Eight short supports hold up the steel frame of a print bed, four along each side. Each stands between a frame beam, 100 wide with its underside 298 above the floor, and a square end plate, 100 x 100 and 20 thick, whose top is 135 above the floor. The beam is a hollow section, 100 x 60 x 8, laid flat, with its edges rounded at 16; over each corner support two such beams meet in a mitre. A screwed levelling foot below that plate takes up the floor's unevenness.

The bed weighs 1.3 t and carries up to 2 t. On a poor floor, count on only four supports bearing. The arm never pushes on the bed. The hall is dry, and the frame is welded and painted. That makes 200 supports a year.

The load is small. With 3.3 t on four supports, each bears 8 kN. I choose 100 x 100 x 5 square tube in S235: about 1,840 mm² of steel, so 8,000 / 1,840 = 4 MPa. Strength does not decide the size.

The outline does. At 100 square the tube is as wide as the beam and matches the end plate. But the beam's edges are rounded, so only two of the tube's walls meet its flat underside. Above the other two a gap is left, 4 high at the wall's inner face and 16 at its outer one. Each gap must be filled with weld, over a backing strip tacked inside the tube; then the foot's load spreads over all four walls. A wall of 5 is easy to weld to the thicker parts above and below.

The length is what lies between the two neighbours, 298 - 135 = 163. It is sawn square at both ends and needs no holes or machining, because the levelling foot takes up what the saw and the welds leave.

The model, in build123d:

```python
"""Bed leg."""

from build123d import *

BED_H = 370


def up(z):
    return Pos(0, 0, z)


def corners(w, h, x=0, y=0):
    return [(x + i * w / 2, y + j * h / 2) for i, j in ((1, 1), (-1, 1), (-1, -1), (1, -1))]


def outline(points, r=0):
    face = Face(Wire.make_polygon([(x, y, 0) for x, y in points]))
    face = face if face.normal_at().Z > 0 else Face(Wire.make_polygon([(x, y, 0) for x, y in points[::-1]]))
    return face.fillet_2d(r, face.vertices()) if r else face


def oblong(w, h, r=0, x=0, y=0):
    return outline(corners(w, h, x, y), r)


def pierced(face, *openings):
    return Face(face.outer_wire(), [o.outer_wire() for o in openings])


def prism(face, z0, z1):
    return Solid.extrude(up(z0) * face, (0, 0, z1 - z0))


def box_tube(w, h, wall, length):
    """Hollow section along z, about its middle."""
    return prism(pierced(oblong(w, h, 2 * wall), oblong(w - 2 * wall, h - 2 * wall, wall)), -length / 2, length / 2)


BED_T = 12
BED_TUBE, LEG, LEG_PLATE_T, LEG_Z = (100, 60, 8), (100, 100, 5), 20, 115
LEG_L = BED_H - BED_T - BED_TUBE[1] - LEG_Z - LEG_PLATE_T

with BuildPart() as leg:
    add(box_tube(*LEG, LEG_L))

result = leg.part
```
